The gearmotor that turns a stick hopper's roller has to hang on the hopper's end wall, a 2 mm stainless sheet with a 22 mm hole on the roller's axis. The motor is 36 mm across, with a pilot 22 mm in diameter and 2 mm high and four M3 threads in its face on a 28 mm circle. The roller and its discs stand close behind the wall, so no screwdriver reaches the motor's threads from there. The wall takes three 4.2 mm tapping screws on a 54 mm circle, driven from the motor's side. The motor gives 3 N m if a stick jams. Build 300 a year for a dry loft with some sugar dust.

The motor's own screws can only be driven from the wall's side, which is closed once the roller is in. An adapter solves this: the motor is screwed to it on the bench, and the pair then goes on to the wall from outside.

It is a ring, 68 mm across, laser cut from 3 mm 304. The M3 holes are drilled and countersunk on the wall's side, so the heads lie flush between plate and sheet. The 22.2 mm centre hole takes the motor's pilot, which ends 1 mm short of the wall.

The 54 mm circle puts the outer screws' heads about 5 mm clear of the motor's case. A jam loads each of them with 3 / (3 × 0.027) = 37 N.

The model, in build123d:

```python
"""Roller motor plate."""

import math
from build123d import *

CUT = Mode.SUBTRACT
UP = (0, 0, 1)
DOWN = (0, 0, -1)


def polar(radius, angle):
    return radius * math.cos(math.radians(angle)), radius * math.sin(math.radians(angle))


def circle(diameter, count, z=0, start=0):
    return [(*polar(diameter / 2, start + 360 * k / count), z) for k in range(count)]


def facing(way, points):
    """Seats at the points, with their z along way: a screw's head lies on that side."""
    return [Plane(p, z_dir=way).location for p in points]


def moved(seats, z):
    return [s * Pos(0, 0, z) for s in seats]


CLEAR = {3: 3.4, 4: 4.5, 5: 5.5, 6: 6.6, 8: 9}
PASS = 4.6
LINK_T = 8
SMALL = dict(bearing="6801", span=15, case=36, housing=36, length=24, collar=17, square=9, end=4, key=(2, 10, 1), bolt=3, pcd=28, pilot=22, pilot_h=2, shaft=8, flat=3.5, out=20, sensor=22, spacer=14, seal=(20, 3))


def gearbox_seats(size, z=LINK_T):
    return facing(UP, circle(size["pcd"], 4, z, 45))


DOSER_PLATE_T = 3
ROLLER_PLATE = (68, 54)
ROLLER_PLATE_SEATS = facing(DOWN, circle(ROLLER_PLATE[1], 3, start=60))


def corner_points(corners):
    """Where each corner's rounding begins, its middle and its end. A corner is (x, y), (x, y, radius) or (x, y, -chamfer)."""
    result = []
    for k, corner in enumerate(corners):
        p, r = Vector(*corner[:2]), corner[2] if len(corner) > 2 else 0
        if not r:
            result.append((p, None, p))
            continue
        a, b = ((Vector(*corners[(k + s) % len(corners)][:2]) - p).normalized() for s in (-1, 1))
        half = math.radians(a.get_angle(b)) / 2
        back = r / math.tan(half) if r > 0 else -r
        result.append((p + a * back, p + (a + b).normalized() * r * (1 / math.sin(half) - 1) if r > 0 else None, p + b * back))
    return result


def outline(corners):
    """The face inside the corners."""
    points, edges = corner_points(corners), []
    for (start, mid, end), following in zip(points, points[1:] + points[:1]):
        if (end - start).length > 1e-6:
            edges.append(Edge.make_three_point_arc(start, mid, end) if mid is not None else Edge.make_line(start, end))
        if (following[0] - end).length > 1e-6:
            edges.append(Edge.make_line(end, following[0]))
    return Face(Wire(edges))


def rect(box, r=0):
    return [(box[0], box[2], r), (box[1], box[2], r), (box[1], box[3], r), (box[0], box[3], r)]


def turned(profile, mode=Mode.ADD):
    """Revolves (radius, z) corners about z."""
    revolve(Plane.XZ * outline(profile), Axis.Z, mode=mode)


def holes(seats, d, depth=8, above=3, mode=CUT):
    with Locations(*moved(seats, -depth)):
        Cylinder(d / 2, depth + above, align=(Align.CENTER, Align.CENTER, Align.MIN), mode=mode)


def countersunk(seats, d, depth=LINK_T):
    head = 2.24 * d / 2
    tool = Solid.revolve(Plane.XZ * outline([(0, 0), (head, 0), (CLEAR[d] / 2, CLEAR[d] / 2 - head), (CLEAR[d] / 2, -depth), (0, -depth)]), 360, Axis.Z)
    with Locations(*seats):
        add(tool, mode=CUT)


with BuildPart() as p:
    turned(rect((SMALL["pilot"] / 2 + 0.1, ROLLER_PLATE[0] / 2, 0, DOSER_PLATE_T)))
    countersunk(gearbox_seats(SMALL, DOSER_PLATE_T), 3)
    holes(ROLLER_PLATE_SEATS, PASS)

result = p.part
```
